- Task: lift at least 12 m³/h of filtered pool water straight up through a short duct, against about 6 kPa.
- Datum: the motor's mounting face, heights upward.
- Shaft: 8 mm, ends at 41 mm; one flat, 3 mm from the centre, over the last 18 mm; M4 thread in the end.
- Motor: 2,800 rpm, 0.2 N m, peak 0.35 N m, always anticlockwise seen from above.
- Duct: bore 64 to 65 mm, straight from 28 to 56 mm.
- Below: a seal collar 23 mm across, up to 14 mm. Above: a fixed guard from 61 mm.
- Fine grit gets through the filter; the water is chlorinated.
- A dealer takes it off from above.
- 30,000 a year.

Much flow at little pressure calls for an axial wheel. It is 61 mm across with a 20 mm hub, which leaves about 1.7 mm to the duct, so grit passes without jamming.

The blades climb 10 mm in 58 degrees, a pitch of 62 mm. With no slip, 26 cm² x 62 mm x 2,800 rpm would be 27 m³/h. I expect about half of that against the pressure, which has to be tested.

Five blades of 58 degrees cover 290 of the 360, so none overlaps the next. The mould opens straight, with its parting line climbing through each blade, and needs no slides. Glass-filled PP keeps the blades stiff, at 2.4 mm measured along the shaft, and ignores chlorine.

The hub is hollow, with a boss that fits the flatted shaft over 18 mm. Its closed top, 2.5 mm thick, rests on the shaft's end, and an M4 screw goes through it from above.

CAD program (CadQuery, mm):

```python
"""Impeller. z = 0 at the foot of its boss, 23 mm above the motor's mounting face; PUMP_Z and IMPELLER_Z are heights in the whole robot."""

import math
import cadquery as cq

DRAFT = 0.6  # degrees, the least on a moulded face; only the blades' 2.4 mm edges, the screw's short hole and the ends of the thin bands on the hub under the blades, steps of at most 0.4 mm, have none


def polar(radius, angle):
    return radius * math.cos(math.radians(angle)), radius * math.sin(math.radians(angle))


TAB_T = 2.5  # the hub's closed top, which the screw bears on
SHAFT_D = 8
SHAFT_FLAT = 3
SHAFT_CLEAR = 4.4
PUMP_Z = 168
PUMP_SHAFT = 41
IMPELLER_Z, IMPELLER_D, HUB_D = 191, 61, 20
IMPELLER_SEAT = PUMP_Z + PUMP_SHAFT - IMPELLER_Z
BLADES, BLADE_SPAN, BLADE_Z, BLADE_RISE, BLADE_T = 5, 58, 7, 10, 2.4


def turned(profile):
    """A profile (r, z), revolved about z."""
    return cq.Workplane("XZ").polyline(profile).close().revolve(360, (0, 0, 0), (0, 1, 0))


def d_shaft(start, end, play):
    """The bore that takes the flatted end of a motor shaft, with that play at its floor."""
    slope = math.tan(math.radians(DRAFT))
    radius, flat = (SHAFT_D + play) / 2, SHAFT_FLAT + play / 2
    bore = turned([(0, start), (radius + (end - start) * slope, start), (radius, end), (0, end)])
    beyond_flat = (
        cq.Workplane("XZ")
        .polyline([(flat, end), (flat + (end - start + 1) * slope, start - 1), (flat + SHAFT_D, start - 1), (flat + SHAFT_D, end)])
        .close()
        .extrude(SHAFT_D, both=True)
    )
    return bore.cut(beyond_flat)


def blade(low, high, radii=(HUB_D / 2 - 1, IMPELLER_D / 2)):
    """A helical band between two heights over the blade's underside."""
    def section(share):
        z, corners = BLADE_Z + BLADE_RISE * (1 - share), ((radii[0], low), (radii[1], low), (radii[1], high), (radii[0], high))
        return cq.Wire.makePolygon([cq.Vector(*polar(r, BLADE_SPAN * share), z + h) for r, h in corners], close=True)

    return cq.Workplane(obj=cq.Solid.makeLoft([section(k / 6) for k in range(7)]))


seat, hub, boss, skirt = IMPELLER_SEAT, HUB_D / 2, SHAFT_D / 2 + 2.1, BLADE_Z - 2
underside = [(0, 0), (boss, 0), (boss + 0.2, seat), (hub - 1.9, seat), (hub - 1.7, skirt)]
impeller = (
    turned([*underside, (hub, skirt), (hub - 0.17, seat + TAB_T), (0, seat + TAB_T)])
    .faces(">Z")
    .edges("%CIRCLE")
    .fillet(0.8)
)

vane = blade(0, BLADE_T)
band = turned([(hub - 0.6, skirt + 0.5), (hub + 0.1, skirt + 0.5), (hub + 0.26, seat + 2), (hub - 0.6, seat + 2)])
band = band.intersect(blade(-20, BLADE_T / 2, (hub - 2, hub + 2)))  # under a blade the hub's draft runs the other way
for k in range(BLADES):
    for piece in (vane, band):
        impeller = impeller.union(piece.rotate((0, 0, 0), (0, 0, 1), k * 360 / BLADES))

# Takes a motor's flatted shaft up to its end, with a lead-in and the hole of the screw that holds it.
screw_hole = cq.Workplane("XY").circle(SHAFT_CLEAR / 2).extrude(seat + 10)
lead_in = turned([(0, -1), (SHAFT_D / 2 + 1.5, -1), (SHAFT_D / 2, 0.5), (0, 0.5)])
impeller = impeller.cut(d_shaft(-1, seat, 0.02)).cut(screw_hole).cut(lead_in)

result = impeller
```
